- Final gear and horn shaft of a micro servo: 0.29 N m at stall with 29 N sideways near the tip.
- Datum: its axis; z 0 at the teeth's lower end.
- Driving pinion: 9 teeth, module 0.3, 20°, shifted +0.35; axis 6.0 mm away at -90°; engages z 0 to 2.5. Reduction about 3.4.
- Ball bearing: 5.0 mm bore, inner ring 5.8 mm outside, z 4.6 to 6.6.
- Sensor shaft from below: 1.4 mm, ending at z 4.3; flats 1.0 mm apart on its top 1.9 mm. It must turn with the gear.
- Horn: 20 serrations, 4.9 mm, z 7.8 to 10.2; M2 screw.
- Housing stops: radius 4.0 to 4.95 mm, z 2.6 to 4.7, 210° apart, centred on +90°.
- Tooth room: 9.9 mm diameter.
- 30,000 a year.

Teeth, stop, spline and key in one piece leave no joint in the torque path, and metal injection moulding forms them together at this volume.

Centres of 6.0 mm and module 0.3 give 40 teeth in all, so this gear has 31. A shift of -0.35 matches the pinion and holds the tips to 9.63 mm. The teeth carry 0.29/0.00465 = 62 N over a 2.5 mm face.

A 20° lug opposite the pinion meets the stops after 95° each way. The 5.8 mm hub bears on the bearing's inner ring, and the 4.995 mm seat slides in it.

The sensor shaft enters a reamed pilot and is pressed into a key 0.98 mm across its flats, as far as the floor. That sets depth and angle. Above it, 1.0 mm of steel remains below the horn screw's hole.

Only the toothed rim is carburised, which keeps key and thread tough.

The part in build123d (millimetres):

```python
"""Output gear."""

import math
from collections import namedtuple
from build123d import *

UP = (Align.CENTER, Align.CENTER, Align.MIN)
DOWN = (Align.CENTER, Align.CENTER, Align.MAX)
UPPER_SEAM = 18.5
DECK_TOP = UPPER_SEAM - 0.7  # a shallow tray for the gears and their grease
EDGE_BREAK, LEAD_IN, MOUTH = 0.1, 0.15, 0.3
Teeth = namedtuple("Teeth", "module count shift addendum thinned")
PRESSURE_ANGLE = 20
LAST_SHIFT = 0.35
WHEEL_OUT = Teeth(0.3, 31, -LAST_SHIFT, 0.9, 0.02)
FACE_A, FACE_B, FACE_C, FACE_OUT = 0.6, 0.8, 1.2, 2.5
END_PLAY = 0.05
GAP_AB, GAP_BC, GAP_C_OUT = 0.5, 0.35, 0.4  # between the wheels: 0.2 is left with all end play against them
SLIP_FIT = 0.01
GEAR_MOUTH = 0.2
BOSS_H = 0.1
A_Z = DECK_TOP + BOSS_H + END_PLAY
B_Z = A_Z + FACE_A + GAP_AB
C_Z = B_Z + FACE_B + GAP_BC
OUT_Z = C_Z + FACE_C + GAP_C_OUT
OUT_TOP = OUT_Z + FACE_OUT
SPLINE_D, SPLINE_ROOT, SPLINE_TEETH, SPLINE_LAND = 4.9, 4.3, 20, 0.14
SPLINE_TIP, SPLINE_L, SPLINE_CHAMFER = 32.0, 2.9, 0.25
HORN_THREAD = 2.0
HORN_DEPTH = 4.0
HORN_SINK = 2.3
HORN_DRILL, HORN_DRILL_DEPTH = 1.6, 4.9
BEARING_ID = 5.0
BEARING_Z = 26.4
INNER_RING_D = 5.8
SEAT_D, SEAT_LEAD = BEARING_ID - 0.005, 0.3  # slides in the inner ring, which keeps its own clearance
LUG_R, LUG_ANGLE, LUG_H = 4.85, 20, BEARING_Z - 0.1 - OUT_TOP  # the stop on the output gear
SENSOR_D = 1.4
SENSOR_TOP = 26.1
SENSOR_FLATS = 1.0
KEY_L = 1.6
KEY_GRIP = 0.02
SENSOR_PILOT = SENSOR_D + SLIP_FIT


def polar(radius, degrees):
    return Vector(radius, 0).rotate(Axis.Z, degrees)


def level(z):
    return Plane.XY.offset(z)


def mouth(bore, size=MOUTH):
    """The cone that leads a shaft into a bore from below."""
    return Cone(bore / 2 + size, bore / 2 - size, 2 * size, align=UP, mode=Mode.PRIVATE)


def sector(radius, middle, angle):
    with BuildSketch(mode=Mode.PRIVATE) as slice_:
        with BuildLine():
            arc = CenterArc((0, 0), radius, middle - angle / 2, angle)
            Polyline(arc @ 1, (0, 0), arc @ 0)
        make_face()
    return slice_.sketch


def with_flats(diameter, flats):
    with BuildSketch(mode=Mode.PRIVATE) as outline:
        Circle(diameter / 2)
        Rectangle(2 * diameter, flats, mode=Mode.INTERSECT)
    return outline.sketch


def tip_radius(teeth):
    return teeth.module * (teeth.count / 2 + teeth.shift + teeth.addendum)


def gear_outline(teeth, tooth_at=None, gap_at=None):
    """An involute gear with a tooth, or a gap, centred on the given angle. One arc, tangent to both flanks, is the root of each gap."""
    alpha, pitch = math.radians(PRESSURE_ANGLE), 360 / teeth.count
    base, tip = teeth.module * teeth.count / 2 * math.cos(alpha), tip_radius(teeth)
    foot = max(base, teeth.module * (teeth.count / 2 + teeth.shift - 0.85))
    thickness = math.pi / 2 + 2 * teeth.shift * math.tan(alpha) - teeth.thinned / teeth.module

    def lean(radius):
        return math.acos(min(1, base / radius))

    def half(radius):
        return math.degrees(thickness / teeth.count + math.tan(alpha) - alpha - math.tan(lean(radius)) + lean(radius))

    flank = [foot + (tip - foot) * share for share in (0, 0.15, 0.4, 0.7, 1)]
    first = tooth_at if gap_at is None else gap_at + pitch / 2
    with BuildSketch(mode=Mode.PRIVATE) as outline:
        with BuildLine():
            for k in range(teeth.count):
                at = first + k * pitch
                Spline(*[polar(r, at - half(r)) for r in flank])
                CenterArc((0, 0), tip, at - half(tip), 2 * half(tip))
                Spline(*[polar(r, at + half(r)) for r in reversed(flank)])
                TangentArc(polar(foot, at + half(foot)), polar(foot, at + pitch - half(foot)),
                           tangent=polar(-1, at + half(foot) - math.degrees(lean(foot))))
        make_face()
    return outline.sketch


def spline_outline():
    pitch, half = 360 / SPLINE_TEETH, math.degrees(SPLINE_LAND / SPLINE_D)
    tooth = [(SPLINE_D, -half), (SPLINE_D, half), (SPLINE_ROOT, pitch / 2 - half), (SPLINE_ROOT, pitch / 2 + half)]
    with BuildSketch(mode=Mode.PRIVATE) as outline:
        Polygon(*[polar(d / 2, k * pitch + at) for k in range(SPLINE_TEETH) for d, at in tooth], align=None)
    return outline.sketch


OUT_L, HUB_H, POCKET_H = SPLINE_TIP - OUT_Z, BEARING_Z - OUT_Z, SENSOR_TOP - OUT_Z


def output_blank(stock=0.0):
    """The output gear without its thread; stock is what the bearing seat and the pilot bore keep for cutting."""
    with BuildPart() as blank:
        extrude(gear_outline(WHEEL_OUT, gap_at=-90), amount=FACE_OUT)
        with BuildSketch(level(FACE_OUT)) as lug:
            add(sector(LUG_R, 90, LUG_ANGLE))
            fillet(lug.vertices().group_by(Axis.Y)[-1], EDGE_BREAK)
        extrude(amount=LUG_H)
        Cylinder(INNER_RING_D / 2, HUB_H, align=UP)
        Cylinder(SEAT_D / 2 + stock, OUT_L - SPLINE_L, align=UP)
        if not stock:
            seat = blank.faces().filter_by(GeomType.CYLINDER).sort_by(Axis.Z)[-1]
            chamfer(blank.edges().group_by(Axis.Z)[-1], SEAT_LEAD, (SEAT_D - SPLINE_D) / 2 - 0.01, reference=seat)
        with BuildPart():
            extrude(level(OUT_L - SPLINE_L) * spline_outline(), amount=SPLINE_L)
            with Locations((0, 0, OUT_L)):
                Cone(SPLINE_D / 2 - SPLINE_CHAMFER + SPLINE_L, SPLINE_D / 2 - SPLINE_CHAMFER, SPLINE_L, align=DOWN, mode=Mode.INTERSECT)
        # a round pilot carries the sensor shaft; its flatted end is pressed into the key above that, as far as the floor
        extrude(with_flats(SENSOR_D - KEY_GRIP, SENSOR_FLATS - KEY_GRIP), amount=POCKET_H, mode=Mode.SUBTRACT)
        if not stock:
            Cylinder(SENSOR_PILOT / 2, POCKET_H - KEY_L, align=UP, mode=Mode.SUBTRACT)
            with Locations((0, 0, POCKET_H - KEY_L)):
                Cone(SENSOR_PILOT / 2, SENSOR_PILOT / 2 - MOUTH, LEAD_IN, align=UP, mode=Mode.SUBTRACT)
        add(mouth(SENSOR_PILOT, GEAR_MOUTH), mode=Mode.SUBTRACT)
    return blank.part


with BuildPart() as output:
    add(output_blank())
    with Locations((0, 0, OUT_L)):
        Hole(HORN_DRILL / 2, HORN_DRILL_DEPTH)
        CounterSinkHole(HORN_THREAD / 2, HORN_SINK / 2, HORN_DEPTH, 90)

result = output.part
```
